- Pivot for the flat release lever of a trailer coupler.
- Stands on a 5 mm steel plate and is permanently fixed to it.
- The lever is 4 mm thick, with its underside 10 mm above the plate. It must turn freely through 60° and never come off.
- An ISO 7089 M8 washer (16 mm outside, 8.4 mm bore, 1.6 mm thick) lies above the lever.
- A sliding link passes beside the stud, its edge 9 mm from the stud's axis. A shoulder on the link, 11 mm from the axis when the coupler is open, must be stopped by the stud after 3 mm.
- Side load from the lever: about 360 N.
- Wet, salty, oiled now and then. Yearly need: 20,000.

Three jobs stack up along one axis, so the stud is a row of steps. The base is 16 mm across and 10 mm high: it carries the lever at its level, passes the link with 1 mm to spare, and stops the link's shoulder after exactly 3 mm.

Next comes an 11 mm journal, 4.5 mm long. The lever is 4 mm thick, so 0.5 mm of play stays. The last step, 8 mm across, takes the washer. Its end is peened to a 13.5 mm head, which clamps the washer on the journal's shoulder and not on the lever.

C10C cold-heading steel suits the steps, the weld and the peening. The base is projection-welded, because a bead round it would stand in the link's way. Under a plain flat base the current would spread over the whole face and give no sound weld, so the underside has three domed projections, each 4 mm across and 1 mm high, evenly spaced on a 10 mm circle. They melt down in the weld and the base settles on the plate, so its 10 mm doesn't count them. Stress is no issue: 360 N at about 12 mm bends the base with 4.3 Nm, about 11 MPa. The same moment pulls on the most loaded of the three welds with 4.3 Nm / (1.5 x 5 mm), about 570 N, or 46 MPa over a 4 mm spot.

The part in FreeCAD (millimetres):

```python
"""Lever stud."""

import FreeCAD as App
import Part
from FreeCAD import Vector

NECK_R = 28.5
COLLAR_R = 33.25
STRIP, PLAY, LINK_GAP = 4, 0.5, 1.25
STUD_D = 11
STUD_FLANGE = 16
STUD_TAIL = 8
WASHER_T = 1.6
LEVER_Z = COLLAR_R - NECK_R + STRIP + LINK_GAP  # above the plate
STUD = [(STUD_FLANGE, LEVER_Z), (STUD_D, STRIP + PLAY), (STUD_TAIL, WASHER_T)]  # the washer is peened onto the shoulder, so the lever stays free
head_d = 13.5
head_h = 2.5
rim_h = 0.5
dome_h = head_h - rim_h
dome_r = ((head_d / 2) ** 2 + dome_h**2) / (2 * dome_h)
proj_d = 4  # weld projections under the base; they melt down, so LEVER_Z doesn't count them
proj_h = 1
proj_circle = 10
proj_r = ((proj_d / 2) ** 2 + proj_h**2) / (2 * proj_h)

steps = []
z = 0
for d, length in STUD:
    steps.append(Part.makeCylinder(d / 2, length, Vector(0, 0, z)))
    z += length
pin = steps[0].multiFuse(steps[1:])
pin = pin.makeFillet(0.5, [e for e in pin.Edges if abs(e.CenterOfMass.z) < 1e-6])

head = Part.makeCylinder(head_d / 2, head_h, Vector(0, 0, z)).common(
    Part.makeSphere(dome_r, Vector(0, 0, z + head_h - dome_r))
)

# whole balls, of which only the domes stand out below the base
ball = Part.makeSphere(proj_r, Vector(proj_circle / 2, 0, proj_r - proj_h))
projections = [ball.rotated(Vector(0, 0, 0), Vector(0, 0, 1), angle) for angle in (0, 120, 240)]

result = pin.multiFuse([head] + projections).removeSplitter()
Part.show(result)
```
